A drone's motor shaft runs at up to 4,200 rpm in two 12 × 28 × 8 mm ball bearings. This part keeps their inner rings apart.

- The outer rings are kept apart by a fixed sleeve, 12.04 mm long with a 24 mm bore.
- To take up the bearings' play, the inner rings must come 0.10 mm closer together than that, within 0.02 mm.
- An end screw clamps the inner rings on this part with up to 4 kN.
- The inner rings are 17.1 mm outside at their faces. Nothing that turns may touch the outer rings or the fixed sleeve.
- The 12 mm shaft, with a 0.5 mm chamfer, is pushed in last and blind. It must find its way through.
- Dry, sealed space. 480 a year.

Length is the one size that matters: 12.04 less 0.10 gives 11.94 mm, held to ±0.02 mm. I turn it from 6061 bar and bring it to length in the second chucking.

The body is 16 mm outside, so it bears on the inner rings only. Its bore is 12.1 mm. At the chamfered ends 66 mm² are left, where 4 kN make 60 MPa. The sleeve shortens by about 0.008 mm, inside the tolerance.

Loose in a 24 mm bore, a plain sleeve could drop 4 mm off centre and block the shaft. A collar of 23.4 mm keeps it within 0.3 mm, and the chamfers on shaft and bore, 0.5 mm each, do the rest. Once the shaft is in, the collar runs clear of the fixed sleeve by at least 0.2 mm. It is 3 mm wide and starts 2 mm from the end, so it stays away from the outer rings.

The model, in build123d:

```python
"""Inner sleeve. Its collar centres it in the outer sleeve until the shaft's chamfer finds it."""

from build123d import *

ON_BASE = (Align.CENTER, Align.CENTER, Align.MIN)
ADD, CUT = Mode.ADD, Mode.SUBTRACT
PITCH = {2.5: 0.45, 3: 0.5, 4: 0.7, 5: 0.8, 6: 1, 8: 1.25}
LEAD_IN = 0.5
SHAFT_D = 12
BEARING_D = 28
BEARING_GAP = 12
RING_NIP, PRELOAD = 0.04, 0.06  # the fixed outer sleeve is 0.04 longer than the nominal gap and this one 0.06 shorter; the 0.10 between them takes up the bearings' play


def outline(points):
    """A face through (x, y) or (x, y, corner radius)."""
    with BuildSketch(mode=Mode.PRIVATE) as sketch:
        with BuildLine():
            Polyline(*[p[:2] for p in points], close=True)
        make_face()
        for x, y, r in (p for p in points if len(p) == 3):
            fillet(sketch.vertices().sort_by_distance((x, y, 0))[0], r)
    return sketch.sketch


def spun(points, mode=ADD):
    """An outline in radius and z, about the z axis."""
    revolve(Plane.XZ * outline(points), Axis.Z, mode=mode)


def rod(at, along, d, length, mode=ADD):
    with Locations(Plane(at, z_dir=along)):
        Cylinder(d / 2, length, align=ON_BASE, mode=mode)


def drill(holes):
    for hole in holes:
        back = Vector(hole.at) - Vector(hole.along)
        if hole.thread:
            rod(back, hole.along, hole.d, hole.thread + 1, CUT)
        rod(back, hole.along, hole.d - PITCH[hole.d] if hole.thread else hole.d, hole.depth + 1, CUT)
        if hole.sink:
            with Locations(Plane(hole.at, z_dir=hole.along)):
                Cone(hole.sink / 2, 0, hole.sink / 2, align=ON_BASE, mode=CUT)


def lathed(points, holes=()):
    with BuildPart() as part:
        spun(points)
        drill(holes)
    return part.part


OUTER_SLEEVE = (BEARING_D - 0.1, 24, BEARING_GAP + RING_NIP)
SLEEVE_D, SLEEVE_BORE, SLEEVE_L = 16, SHAFT_D + 0.1, BEARING_GAP - PRELOAD
SLEEVE_COLLAR = (OUTER_SLEEVE[1] - 0.6, 2, 5)  # diameter, from, to

r, bore, (collar, z0, z1) = SLEEVE_D / 2, SLEEVE_BORE / 2, SLEEVE_COLLAR

result = lathed([(bore + LEAD_IN, 0), (r, 0), (r, z0), (collar / 2, z0), (collar / 2, z1), (r, z1), (r, SLEEVE_L), (bore + LEAD_IN, SLEEVE_L), (bore, SLEEVE_L - LEAD_IN), (bore, LEAD_IN)])
```
